Three of these rails join the two back posts of a folding bookshelf, which has no back panel. Each also acts as the stop for a shelf that swings up against it.

Datum: centre of the rail.
- Posts: inner faces 664 mm apart, back edges 10 mm behind the datum.
- Shelf: pivots 19 mm in front and 120 mm below. Its rear face, when upright, is 10 mm in front. It must come to rest slightly past upright.
- Shelf pins are trapped between the posts with only 0.5 mm of float at each end.
- Each end takes an 8 x 30 dowel, 10 mm above the datum and 14 mm into the post, and a 5 x 60 screw, 9 mm below, with 48 mm of its length in the rail.
- A 100 N push at the top of the case puts 16 Nm on each end.

60,000 a year.

Thickness comes from the shelf. At 18 mm, the rail's front face is 1 mm behind the upright shelf, so the shelf leans back 0.4 degrees before it stops. The back stays 1 mm inside the posts.

Height comes from the 16 Nm at the joint. With a 37 mm rail, the screw pulls at 27.5 mm from the far edge and the dowel at 28.5 mm, so each sees less than 600 N, depending on which way the case is pushed. The rail itself sees only 3.9 MPa.

A screw in end grain needs length, so the 3.5 mm pilot runs 49 mm deep. The dowel hole is 17 mm deep for 16 mm of dowel, so that the shoulder closes before the dowel bottoms.

Ash strip is planed, sawn and bored at each end, then painted. All three rails in a case must be equally long, as their length sets the float of the shelves. The edges are eased by 1.5 mm.

The model, in FreeCAD:

```python
"""Rear rail."""

import FreeCAD as App
import Part
from FreeCAD import Vector

WIDTH = 700
THICK = 18  # all timber
RAIL_H = 37
EASE = 1.5
INSIDE = WIDTH / 2 - THICK
DOWEL_D = 8
DOWEL_L = 30
REAR_DOWEL_UP, REAR_DOWEL_IN = 10, 14  # above the middle of a rear rail, and into the stile
RAIL_DOWEL_DEPTH = DOWEL_L - REAR_DOWEL_IN + 1
RAIL_SCREW_UP = -9  # from the middle of the rail
RAIL_PILOT_D, RAIL_PILOT_DEPTH = 3.5, 49


rail = Part.makeBox(THICK, 2 * INSIDE, RAIL_H, Vector(-THICK / 2, -INSIDE, -RAIL_H / 2))
long_edges = [e for e in rail.Edges if abs(e.tangentAt(e.FirstParameter).y) > 0.99]
rail = rail.makeFillet(EASE, long_edges)

holes = []
for side in (1, -1):
    inward = Vector(0, -side, 0)
    holes.append(Part.makeCylinder(DOWEL_D / 2, RAIL_DOWEL_DEPTH, Vector(0, side * INSIDE, REAR_DOWEL_UP), inward))
    holes.append(Part.makeCylinder(RAIL_PILOT_D / 2, RAIL_PILOT_DEPTH, Vector(0, side * INSIDE, RAIL_SCREW_UP), inward))

result = rail.cut(holes)
Part.show(result)
```
